A mixer's handwheel must both turn the drum's tilt pivot and lock it. Please design the piece between wheel and pivot.

Measure x outward from the locking plate's outer face, and radius from the tilt axis. The plate is 4 mm thick and has slots at 108 mm radius, 16 mm wide and 12 mm radially. The pivot is 41.6 mm in diameter and ends at x = 52, where its edge has a 1 mm chamfer. An M10 bolt crosses it at x = 32, offset 10 mm toward the engaged slot; your piece rocks on this bolt. It is fixed to the wheel's flat steel spoke, 45 mm wide, whose inner face is at x = 58.3. An M8 screw passes through spoke and piece 10 mm off the axis on the other side, and a spring there pushes outward with 585 N.

Locked, it resists 90 N m. Rocking by 4.5° must free it. Outdoors, 4,000 a year.

One folded plate can do both jobs: two cheeks for the bolt and a lug for the slot. I choose 4 mm S355, laser cut and bent on a brake.

The cheeks are 42.4 mm apart, which leaves 0.4 mm on each side of the pivot, and have 10.3 mm holes. The back is 2.3 mm from the pivot's end and allows the rocking.

The lug is 98 mm from the bolt, so 4.5° lifts it 98 × sin 4.5° = 7.7 mm, well clear of the 4 mm plate. Its tip is 12 mm wide and has 4 mm of play to find its slot. Behind the tip it widens to 34 mm, and these shoulders stop on the plate.

Locking puts 90/0.108 = 830 N on the tip's side. At the bend, about 60 mm away, the 34 mm width sees 64 MPa. The flat back is welded to the spoke along its whole length, which stiffens it.

CAD program (FreeCAD, mm):

```python
"""Fork. Two cheeks on the cross bolt, and the locking lug; its back, on z = 0, is welded to the spoke along its whole length"""

import FreeCAD as App
import Part
from FreeCAD import Vector

LEG_X = -440
POST_D = 40
M8_HOLE = 9
PIVOT_D = 42
BRACKET_T = 4
LOCK_X = LEG_X - POST_D / 2 - BRACKET_T
TILT_PIVOT_END = LOCK_X - 56
LOCK_R = 108
LUG_W = 12
CROSS_X, CROSS_V, FORK_GAP = LOCK_X - 36, 10, 2.3
FORK_X, FORK_W = TILT_PIVOT_END - FORK_GAP - BRACKET_T, PIVOT_D + 0.4 + 2 * BRACKET_T
POCKET_V = -10


def prism(points, direction):
    """The closed outline through the points, extruded along direction."""
    return Part.Face(Part.makePolygon(points + points[:1])).extrude(direction)


def fillet(shape, radius, midpoints):
    """Round the straight edges that have these midpoints."""
    edges = [
        e for e in shape.Edges
        if any((e.CenterOfMass - p).Length < 1e-4 for p in midpoints)
    ]
    return shape.makeFillet(radius, edges)


def channel(width, depth, t, length):
    """A bent U whose back lies on z = 0 and whose flanges point to -z, from y = 0 to y = -length."""
    w = width / 2
    outline = [
        (w, -depth), (w, 0), (-w, 0), (-w, -depth),
        (-w + t, -depth), (-w + t, -t), (w - t, -t), (w - t, -depth),
    ]
    u = prism([Vector(x, 0, z) for x, z in outline], Vector(0, -length, 0))
    u = fillet(u, t, [Vector(x, -length / 2, -t) for x in (t - w, w - t)])
    return fillet(u, 2 * t, [Vector(x, -length / 2, 0) for x in (-w, w)])


t, bolt, plate = BRACKET_T, FORK_X - CROSS_X, FORK_X - LOCK_X + BRACKET_T
neck, first, last, lug = FORK_W / 2 - 2 * t, -26, 36, LOCK_R + t / 2

cheeks = channel(FORK_W, 15 - bolt, t, last - first).translated(Vector(0, last, 0))
cross_hole = Part.makeCylinder(
    5.15, FORK_W, Vector(-FORK_W / 2, CROSS_V, bolt), Vector(1, 0, 0)
)
pocket_hole = Part.makeCylinder(M8_HOLE / 2, t, Vector(0, POCKET_V, -t))

outline = [
    (last, 0), (lug, 0), (lug, plate - t),
    (lug - t, plate - t), (lug - t, -t), (last, -t),
]
tongue = prism([Vector(-neck, y, z) for y, z in outline], Vector(2 * neck, 0, 0))
tongue = fillet(tongue, t, [Vector(0, lug - t, -t)])
tongue = fillet(tongue, 2 * t, [Vector(0, lug, 0)])
notches = [
    Part.makeBox(20, t, 10, Vector(x * (LUG_W / 2 + 10) - 10, lug - t, plate - 10))
    for x in (1, -1)
]

result = cheeks.cut([cross_hole, pocket_hole]).fuse(tongue).cut(notches).removeSplitter()
Part.show(result)
```
